A disc launcher tilts in a yoke, and this part holds the tilting motor to one ear of the yoke. From the tilt axis, forward and down: the ear is flat, 25.4 mm wide and 7 mm thick, with M4 threads 22 and 40 mm down on its middle line and two 3 mm pin holes 31 mm down, 7 mm to each side. The motor's shaft lies 53 mm forward and 24.7 mm down, and its mounting face is flush with the ear's. It has a 13 mm boss 1 mm high, and M4 threads 15 mm above and below the shaft, at 13 mm behind and 35 mm before it. Its pinion drives a sector of 45 mm pitch radius and 20° pressure angle with up to 13 N m; the sector starts 11 mm outside the ear. A bearing flange 21 mm across surrounds the axis. A small sensor needs an M3 fixing 22 mm forward and 20 mm down. Two a year.

Ear and motor share a plane, so a flat plate will do. It must keep the gears at their distance under 13 / 0.045 = 289 N at the teeth.

With the 105 N that parts the teeth, that force turns the plate round the ear's fixings with up to 12 N m. Screws in clearance holes would let it creep, so two 3 mm pins locate it. If they took it all, each would bear some 1,000 N on 3 x 3.04 mm, about 110 MPa, which 5052 sheet carries.

The outline and the clearance holes are cut by laser. The 13.1 mm hole for the motor's boss and the pin holes are drilled together in one jig, since they alone set the mesh. The sensor's hole is tapped M3.

The upper edge over the ear stays 14 mm below the axis and so clears the bearing's flange by 3.5 mm. At 3.04 mm thick, the plate leaves about 8 mm to the sector for screw heads and sensor.

CAD program (FreeCAD, mm):

```python
"""Pitch plate. The tilt axis lies on the origin; x runs to the rear, y up and z outward from the ear's face, so forward and down are negative."""

import math

import FreeCAD as App
import Part
from FreeCAD import Vector

PLATE_T = 3.04
CLEARANCE = {3: 3.4, 4: 4.5}
PIN_D = 3  # roll pins, in drilled holes, locate what sets a gear mesh or an axis
MODULE = 1.5
CORE_BORE = 19  # round bore in which a gear's hexagonal seat is broached
GEARS = {  # teeth, hub diameter, bore, nose diameter
    "Motor gear": (48, 28, CORE_BORE, 0),
    "Wheel gear": (36, 28, CORE_BORE, 0),
    "Yaw gear": (66, 30, 17, 19.5),
    "Pinion": (18, 18, 8, 0),
    "Lift pinion": (32, 28, CORE_BORE, 0),
}
SECTOR_TEETH = 60
WORM_BOSS = 13
WORM_PILOT = WORM_BOSS + 0.1  # the drilled hole that centres it
WORM_HOLES = [(x, y) for x in (-35, 13) for y in (-15, 15)]
YOKE_W = 25.4
PITCH_CENTRES = MODULE * (SECTOR_TEETH + GEARS["Pinion"][0]) / 2
PITCH_MESH = 25  # the pinion lies so many degrees under straight ahead
PITCH_MOTOR_V = -PITCH_CENTRES * math.cos(math.radians(PITCH_MESH))
PITCH_MOTOR_W = -PITCH_CENTRES * math.sin(math.radians(PITCH_MESH))
EAR_SCREWS_W = (-22, -40)
EAR_PINS = [(v, -31) for v in (-7, 7)]
PITCH_SENSOR = (-22, -20)


def holes(points, d):
    return [Part.makeCylinder(d / 2, PLATE_T + 2, Vector(x, y, -1)) for x, y in points]


v, w = PITCH_MOTOR_V, PITCH_MOTOR_W
corners = [(v - 42, w - 22), (YOKE_W / 2, w - 22), (YOKE_W / 2, -14), (-18, -14), (-30, w + 22), (v - 42, w + 22)]
outline = Part.makePolygon([Vector(x, y, 0) for x, y in corners + corners[:1]])
plate = Part.Face(outline).extrude(Vector(0, 0, PLATE_T))
plate = plate.makeFillet(4, [e for e in plate.Edges if e.BoundBox.ZLength > PLATE_T / 2])

cutters = holes([(v, w)], WORM_PILOT)
cutters += holes([(v + x, w + y) for x, y in WORM_HOLES] + [(0, y) for y in EAR_SCREWS_W], CLEARANCE[4])
cutters += holes([PITCH_SENSOR], 3)  # M3
cutters += holes(EAR_PINS, PIN_D)

result = plate.cut(Part.makeCompound(cutters))
Part.show(result)
```
